- Hollow shaft on which a robot's head turns ±90 degrees; five cables and a 9 mm plug pass through it.
- Datum: top of the upper bearing, z up. Two 6805 bearings (25 bore) lie at -7 to 0 and -24 to -17, with a 10 mm spacer between their inner rings, clamped from below by a second 10 mm spacer and an M25 x 1.5 locknut, 10.5 high.
- A 3 mm plate starts at 0, with a 34 mm hole.
- Drive gear: bore 35.2, web 3 thick, underside at 8.5. It must slip at 1.2 N m, pressed down by a 1 mm flatted washer, a disc spring 0.85 high and a circlip for 35 mm.
- Stop screws at 15 and 165 degrees: heads 7 across at radius 29.5, from 3 to 7. A home switch looks inward at 45 degrees from radius 25.5. Neither reference may shift when the gear slips.
- The neck seats at 17 with a 28 mm socket; two M4 screws at 23, at 10 and 170 degrees.
- 20 N sideways, 210 above the datum. 2,000 a year.

Cables set the bore at 16 mm and the bearings set 25 outside. The moment is 20 N x 0.21 m = 4.2 N m, only 3.3 MPa in that tube, so aluminium is ample and keeps weight off the top. It is turned, with both bearing seats, shoulder and thread in one chucking so that they run true.

A 28.6 mm shoulder bears on the upper inner ring and passes the plate's hole. Above it a flange 49 across and 4.8 thick clears the plate by 0.7 and carries the gear. The gear runs loose on a 35 mm seat, with a flat for the washer and a groove for the circlip.

The flange's rim has a 3 mm hole for a stop pin and a pocket for the home magnet. Both turn with the head, not with the gear, so a slip shifts neither.

On top a 27.96 mm spigot, 24 long, centres the neck. Its 6 mm wall takes the M4 threads. Their uneven angles let the head go on one way only.

The bore's edges have a 1 mm radius at both ends, since the cables would chafe on sharp ones as they twist with the head.

CAD program (FreeCAD, mm):

```python
"""Pan spindle. Measured from the floor under the robot; the datum, the top of the upper bearing, is at z = 520. Its foot has the M25 x 1.5 thread of a GUK 5 locknut; a pin spanner in the spigot's holes holds it while that is tightened.

The pan gear slips on its flange; stop pin and home magnet sit in the flange's rim, so a slip neither winds up the cables nor loses home."""

import math
import FreeCAD as App
import Part
from FreeCAD import Vector

TOP_Z = 520
PINION_LIFT = 8.5
GEAR_WEB = 3
PAN_BEARING = (25, 37, 7)
SPINDLE_FROM, SPINDLE_BORE, SPINDLE_SHOULDER_D, SPINDLE_FLANGE_D, SPINDLE_FLANGE_T, GEAR_PILOT_D = 474, 16, 28.6, 49, 4.8, 35
BORE_END_R = 1  # at both ends of the bore, so that the cables don't chafe as they twist
NECK_D = 38
NECK_FROM = 537
SPIGOT_D = 28
SPIGOT_L = 24
SPIGOT_FIT = 0.04
NECK_SCREW_Z = 543
NECK_SCREW_ANGLES = (10, 170)
PAN_GEAR_Z = TOP_Z + PINION_LIFT
PAN_PIN, PAN_PIN_DEPTH, PAN_MAGNET = (3, 14), 7, (3, 2)
PAN_WASHER_T = 1
PILOT_FLAT = 34.2
PAN_SPRING_FITTED = 0.85
CIRCLIP, CIRCLIP_GROOVE_W = (33, 40.8, 1.5), 1.6  # DIN 471 for a 35 shaft
PAN_HOME_ANGLE = 45


def spun(profile):
    """A body of revolution about z through (radius, z) corners."""
    points = [Vector(r, 0, z) for r, z in profile]
    face = Part.Face(Part.makePolygon(points + points[:1]))
    return face.revolve(Vector(0, 0, 0), Vector(0, 0, 1), 360)


def polar(r, degrees):
    return r * math.cos(math.radians(degrees)), r * math.sin(math.radians(degrees))


def inward(r, degrees, z):
    """A placement at a radius, its z axis toward the spindle's axis."""
    return App.Placement(Vector(*polar(r, degrees), z), App.Rotation(Vector(0, 0, 1), Vector(*polar(-1, degrees), 0)))


def stepped(steps, start, bore=0, edge=0.3):
    """The outline of a shaft from z = start through (diameter, up to z) steps, its outer corners chamfered."""
    profile, before = [(bore / 2, start)], 0
    for (d, end), after in zip(steps, [*(d for d, _ in steps[1:]), 0]):
        profile += [(d / 2 - edge, start), (d / 2, start + edge)] if d > before else [(d / 2, start)]
        profile += [(d / 2, end - edge), (d / 2 - edge, end)] if d > after else [(d / 2, end)]
        start, before = end, d
    return profile + [(bore / 2, start)]


def drill_hole(d, depth):
    return spun([(0, 0), (d / 2, 0), (d / 2, depth), (0, depth + 0.3 * d)])


def flat_cut(d, across, start, end):
    """What the mill takes off a diameter, toward +y."""
    y = across - d / 2
    return Part.makeBox(d, d - y, end - start, Vector(-d / 2, y, start))


SPINDLE_STEPS = [(PAN_BEARING[0], TOP_Z), (SPINDLE_SHOULDER_D, PAN_GEAR_Z - SPINDLE_FLANGE_T), (SPINDLE_FLANGE_D, PAN_GEAR_Z), (GEAR_PILOT_D, NECK_FROM),
                 (SPIGOT_D - SPIGOT_FIT, NECK_FROM + SPIGOT_L)]
SPINDLE_PROFILE = stepped(SPINDLE_STEPS, SPINDLE_FROM, SPINDLE_BORE, 0.5)
NECK_SCREW_PLANES = [inward(NECK_D / 2, a, NECK_SCREW_Z) for a in NECK_SCREW_ANGLES]
PAN_PIN_PLANE, PAN_MAGNET_PLANE = (inward(SPINDLE_FLANGE_D / 2, a, PAN_GEAR_Z - SPINDLE_FLANGE_T / 2) for a in (270, PAN_HOME_ANGLE))
PAN_WASHER_Z = PAN_GEAR_Z + GEAR_WEB
CIRCLIP_Z = PAN_WASHER_Z + PAN_WASHER_T + PAN_SPRING_FITTED
CIRCLIP_GROOVE = (CIRCLIP_Z + CIRCLIP[2] - CIRCLIP_GROOVE_W, CIRCLIP_Z + CIRCLIP[2])
SPINDLE_FLAT = (GEAR_PILOT_D, PILOT_FLAT, PAN_WASHER_Z - 0.5, NECK_FROM)
PAN_PIN_DRILL, PAN_MAGNET_DRILL = (PAN_PIN[0], PAN_PIN_DEPTH), (PAN_MAGNET[0] + 0.1, PAN_MAGNET[1])  # diameter, depth


def ring(bore, outside, width, z=0.0):
    base = Vector(0, 0, z)
    return Part.makeCylinder(outside / 2, width, base).cut(Part.makeCylinder(bore / 2, width, base))


spindle = spun(SPINDLE_PROFILE)
bore_ends = [e for e in spindle.Edges if isinstance(e.Curve, Part.Circle) and abs(e.Curve.Radius - SPINDLE_BORE / 2) < 1e-6]
spindle = spindle.makeFillet(BORE_END_R, bore_ends)
spindle = spindle.cut(ring(CIRCLIP[0], SPINDLE_FLANGE_D, CIRCLIP_GROOVE_W, CIRCLIP_GROOVE[0]))
spindle = spindle.cut(flat_cut(*SPINDLE_FLAT))
for plane, drill in ((PAN_PIN_PLANE, PAN_PIN_DRILL), (PAN_MAGNET_PLANE, PAN_MAGNET_DRILL)):
    spindle = spindle.cut(drill_hole(*drill).transformed(plane.toMatrix()))
for plane in NECK_SCREW_PLANES:
    spindle = spindle.cut(Part.makeCylinder(4 / 2, NECK_D / 2 - 5).transformed(plane.toMatrix()))

result = spindle.removeSplitter()
Part.show(result)
```
